Every flight begins with a fresh battery, put in through the top of a camera drone's body, and this piece keeps rain out of that opening on 200 aircraft a year. From the nose tip (x right, y up from the chord plane, z aft) the opening spans x ±44 and z 500 to 832, its sides following the line y 49 behind z 740; the body is a superellipse of exponent 3 with half widths and heights of 59/77 at z 480, 57/74 at 650, 53/69 at 735 and 47/59 at 810, swelling into the wing ahead of z 650, by 3.5 mm a side at y 41 and z 480, with foam strip 6 mm wide and 1.5 mm thick round the opening and M3 bosses, 1 mm proud of the body, at x/z 0/504.5, 0/825 and ±49.5/650. A hinge ends at z 492, a metal lug begins at z 843, a 3 mm cord runs along the right flank at y 37.5, and air lifts the piece with about 20 N.

A flush lid would need a sealed ledge all round. A hood that laps over the opening sheds rain by its shape, so I form one from polycarbonate sheet, 1.1 mm thick, which stands being dropped in a field.

Its inside lies 1 mm outside the body. The screws stop on the bosses, so near them the 1.5 mm foam is squeezed by a third, however hard someone tightens them. Far from them it can push the thin sheet away.

It laps the opening by 7 mm at each end, from z 493 to 839, which just clears hinge and lug. The sides come down to y 41. That is 8 mm below the lowest edge of the opening and 2 mm above the cord, and gives the hand something to lift by.

Twelve 3.4 mm holes take M3 screws. They share 20 N from the air and about 150 N from the foam: 820 mm of it, 6 mm wide, pushes back with some 0.03 N/mm² when squeezed by a third. That is 14 N a screw, so the thin sheet needs no stiffening round them.

Four screws, in the middle of the ends and flanks, wouldn't hold the corners down. A strip of the sheet 25 mm wide, reaching 50 mm from the front screw to a corner, would bend by 22 mm under the foam's 0.18 N/mm, and 0.5 mm is enough to let the foam go slack. The hood's curve stiffens it, but I can't count on forty times, so rain might get in there. Screws at the corners alone would still leave 177 mm of each flank free behind z 650. There the sheet turns a shoulder, 47 mm of it standing some 7.5 mm out of flat, with a second moment of about 250 mm⁴, and the same push would bend it by 4 mm. So eight more screws sit at x/z ±36/504.5, ±51/577, ±39/740 and ±24/825. With no more than 91 mm between screws it bends by 0.3 mm, and the foam stays squeezed. The price is twelve screws to undo for each fresh battery.

The bosses for these eight belong to the body, and I ask its designer for them: 8 mm across, 1 mm proud and threaded M3 like the other four. Six of them stand on ledges inside the opening, ahead of the battery and behind it, so it still lifts out.

The part in CadQuery (millimetres):

```python
"""Battery hatch. A hood that laps over the opening all round; the hand lifts it by its sides"""

from functools import cache
from math import copysign, cos, pi, radians, sin, tan
import cadquery as cq

TOP = 1
BELLY = -1
SHELL = 1.1
SKIRT = 8
DRAFT = tan(radians(5))
POD = [(202, 60, 60, 60, 2, 2, 0, 0), (228, 60, 60, 60, 2, 2, 0, 0), (290, 59, 68, 62, 2.5, 2.3, 24, 14), (400, 59, 76, 64.5, 3, 2.8, 34, 16),
       (480, 59, 77, 64.5, 3, 2.8, 34, 16), (560, 59, 76, 60, 3, 2.8, 22, 11), (650, 57, 74, 48, 3, 2.8, 0, 0), (735, 53, 69, 41.5, 3, 3, 0, 0),
       (810, 47, 59, 35.7, 3, 3, 0, 0), (885, 39, 45, 30, 2.4, 2.8, 0, 0), (942, 28.5, 38, 20, 2.3, 2.6, 0, 0), (996, 28.5, 38, 20, 2.3, 2.6, 0, 0)]
POD_Z = (POD[0][0], POD[-1][0])
BATTERY_HATCH = ((-44, 44), (500, 832))
HATCH_LOW_Y = 49
HATCH_LAP = 7
GASKET_T = 1
HATCH_SCREWS = [(0, 504.5), (0, 825), (49.5, 650), (-49.5, 650),
                (36, 504.5), (-36, 504.5), (51, 577), (-51, 577), (39, 740), (-39, 740), (24, 825), (-24, 825)]  # no more than 91 apart, or the foam lifts the sheet


def skirted(curve, side, skirt=SKIRT):
    """Half a section, closed by a drafted skirt beyond the chord plane."""
    a, b = curve.startPoint(), curve.endPoint()
    lean = cq.Vector(b.x - a.x, 0, b.z - a.z).normalized() * (skirt * DRAFT)
    corners = [b, cq.Vector(b.x, -side * skirt, b.z) + lean, cq.Vector(a.x, -side * skirt, a.z) - lean, a]
    return cq.Wire.assembleEdges([curve, *(cq.Edge.makeLine(p, q) for p, q in zip(corners, corners[1:]))])


def pod_row(z):
    """The pod's sizes at z, on curves through its rows that never overshoot them."""
    k = max(0, min(len(POD) - 2, sum(row[0] <= z for row in POD) - 1))
    rates = [[(v - u) / (b[0] - a[0]) for u, v in zip(a, b)] for a, b in zip(POD, POD[1:])]
    slopes = [rates[0], *([2 * p * q / (p + q) if p * q > 0 else 0 for p, q in zip(a, b)] for a, b in zip(rates, rates[1:])), rates[-1]]
    h = POD[k + 1][0] - POD[k][0]
    t = (z - POD[k][0]) / h
    return [(1 + 2 * t) * (1 - t) ** 2 * a + t * (1 - t) ** 2 * h * p + t * t * (3 - 2 * t) * b + t * t * (t - 1) * h * q for a, b, p, q in zip(POD[k], POD[k + 1], slopes[k], slopes[k + 1])]


def pod_curve(z, side, depth=0.0):
    """The top or the belly of the pod across z, from right to left."""
    _, half, *sizes = pod_row(z)
    high, full, blend = sizes[side == BELLY::2]
    foot = blend * (0.42 if side == TOP else 0.5) - 0.5

    def spot(turn):
        reach = (abs(cos(turn)) ** full + abs(sin(turn)) ** full) ** (-1 / full)
        rise = reach * sin(turn)
        return cq.Vector((half + blend * (1 - rise) ** 5) * reach * cos(turn), side * (foot + (high - foot) * rise), z)

    turns = [k * pi / 20 for k in range(21)]
    ways = [(spot(t + 0.001) - spot(t - 0.001)) * (1 / 0.002) for t in turns]
    points = [spot(t) + cq.Vector(-way.y, way.x, 0).normalized() * (side * depth) for t, way in zip(turns, ways)]
    return cq.Edge.makeSpline(points, tangents=[ways[0], ways[-1]], parameters=turns, scale=False)


@cache
def pod_body(side, depth=0.0):
    first, last = POD_Z[0] - 80, POD_Z[1] + 80
    return cq.Solid.makeLoft([skirted(pod_curve(first + (last - first) * k / 40, side, depth), side, SKIRT + 2) for k in range(41)])


def block(xs, ys, zs):
    return cq.Workplane("XY", origin=(min(xs), min(ys), min(zs))).box(*(max(v) - min(v) for v in (xs, ys, zs)), centered=False)


def on_pod(x, z, side, depth=0.0):
    """A place on the pod, and the direction pointing out of the shell."""
    body = pod_body(side, depth)
    line = cq.Edge.makeLine(cq.Vector(x, 0, z), cq.Vector(x, side * 100, z)).intersect(body)
    at = max((v.Center() for v in line.Vertices()), key=lambda p: p.y * side)
    out = max(body.Faces(), key=lambda f: f.Area()).normalAt(at)
    return at, out * copysign(1, out.y * side)


def grown(area, by):
    return [(low - by, high + by) for low, high in area]


def hatch_holes():
    """Screw holes square to the skin."""
    places = [on_pod(x, z, TOP) for x, z in HATCH_SCREWS]
    return cq.Compound.makeCompound([cq.Solid.makeCylinder(3.4 / 2, 12, at + out * (GASKET_T + SHELL - 8), out) for at, out in places])


def pod_layer(side, outer, inner, within):
    """What lies between two depths under the outside of the pod."""
    return cq.Workplane(obj=pod_body(side, outer)).intersect(within).cut(cq.Workplane(obj=pod_body(side, inner)))


within = block((-70, 70), (HATCH_LOW_Y - HATCH_LAP - 1, 100), grown(BATTERY_HATCH, HATCH_LAP)[1])
result = pod_layer(TOP, -GASKET_T - SHELL, -GASKET_T, within).cut(cq.Workplane(obj=hatch_holes()))
```
